This plate carries one row of ten magnets in a linear motor's track and returns their flux. A second row faces it. One design should serve both sides, 800 a year.

Measure from the middle of the track, the stage base (z = 0) and the plate's magnet face.

- Magnets: 14 mm long, 14.5 mm high, at 16 mm pitch, centred at z = 21.35, poles alternating. The field in the gap is 0.7 T, and the pull towards the other row 390 N.
- Spacer bar: against the magnet face up to z = 6.4. It alone stands on the base. M3 threads at x = ±16 and ±48, z = 3.5; 3 mm dowels at x = ±72, z = 3.5, standing out 2 mm.
- The stage's M3 screws cross at x = 0, ±32 and ±64, z = 3.5.
- The stage may bear on the outer face, so our screw heads, 5.7 × 1.65 mm, must lie below it.
- Room: 4.7 mm outwards; a moving head passes at z = 30.5 and may dip 0.5 mm.

Flux sets the thickness. Half a magnet's flux, 0.7 T × 7 mm, runs along the plate to each neighbour. In 3.2 mm of mild steel that is 1.5 T before leakage; in 2.4 mm it would be 2.0 T and saturate.

The pull acts 15 mm above the spacer. On the 130 mm of full thickness left between the pockets it gives 5,830/(130 × 3.2²/6) = 26 MPa, and the top edge moves by about 0.01 mm.

I mill the plate from flat bar, grind both faces and nickel plate it. It is 160 mm long, ten pitches, and reaches from z = 0.2 to 29.2, clear of both base and head.

Pockets 2 mm deep sink the screw heads by 0.35 mm and leave a 1.2 mm floor. They run out at the lower edge. The 3.4 mm holes only pass the screws. A round seat and a short slot, 2.4 mm deep, locate the plate on the dowels without fighting over their spacing.

The model, in CadQuery:

```python
"""Side plate. The back iron of one magnet row. Its magnet face is y = 0, its outside y = -PLATE_T."""

import cadquery as cq

POLE_PITCH = 16
M3_CLEAR = 3.4
POLES = 10
TRACK_L, TRACK_H = POLES * POLE_PITCH, 29.2
PLATE_T, PLATE_BEVEL = 3.2, 0.3
PLATE_LIFT = 0.2  # the track stands on its spacer alone
HOLE_Z = 3.5
POCKET_W, POCKET_DEPTH = 6.7, 2
MOUNT_X = [k * 2 * POLE_PITCH for k in range(-2, 3)]  # the host's M3 screws pass right through
SCREW_X = [x + POLE_PITCH for x in MOUNT_X[:-1]]
DOWEL_X = 72
DOWEL_SLIP = 3.05
DOWEL_DEPTH = 2.4
DOWEL_SLOT = 0.6

outside = cq.Workplane("XZ", origin=(0, -PLATE_T, 0))
plate = (
    cq.Workplane("XY")
    .box(TRACK_L, PLATE_T, TRACK_H - PLATE_LIFT, centered=(True, True, False))
    .translate((0, -PLATE_T / 2, PLATE_LIFT))
    .faces("<Y or >Y")
    .edges()
    .chamfer(PLATE_BEVEL)
)

# pockets for the screw heads, open to the lower edge
plate = (
    plate.copyWorkplane(outside)
    .pushPoints([(x, 0) for x in MOUNT_X + SCREW_X])
    .slot2D(2 * HOLE_Z + POCKET_W, POCKET_W, 90)
    .cutBlind(-POCKET_DEPTH)
)
plate = (
    plate.copyWorkplane(outside)
    .pushPoints([(x, HOLE_Z) for x in MOUNT_X + SCREW_X])
    .hole(M3_CLEAR)
)

# seats for the dowels
plate = (
    plate.copyWorkplane(cq.Workplane("XZ"))
    .pushPoints([(DOWEL_X, HOLE_Z)])
    .circle(DOWEL_SLIP / 2)
    .cutBlind(DOWEL_DEPTH)
)
plate = (
    plate.copyWorkplane(cq.Workplane("XZ"))
    .pushPoints([(-DOWEL_X, HOLE_Z)])
    .slot2D(DOWEL_SLOT + DOWEL_SLIP, DOWEL_SLIP)
    .cutBlind(DOWEL_DEPTH)
)

result = plate
```
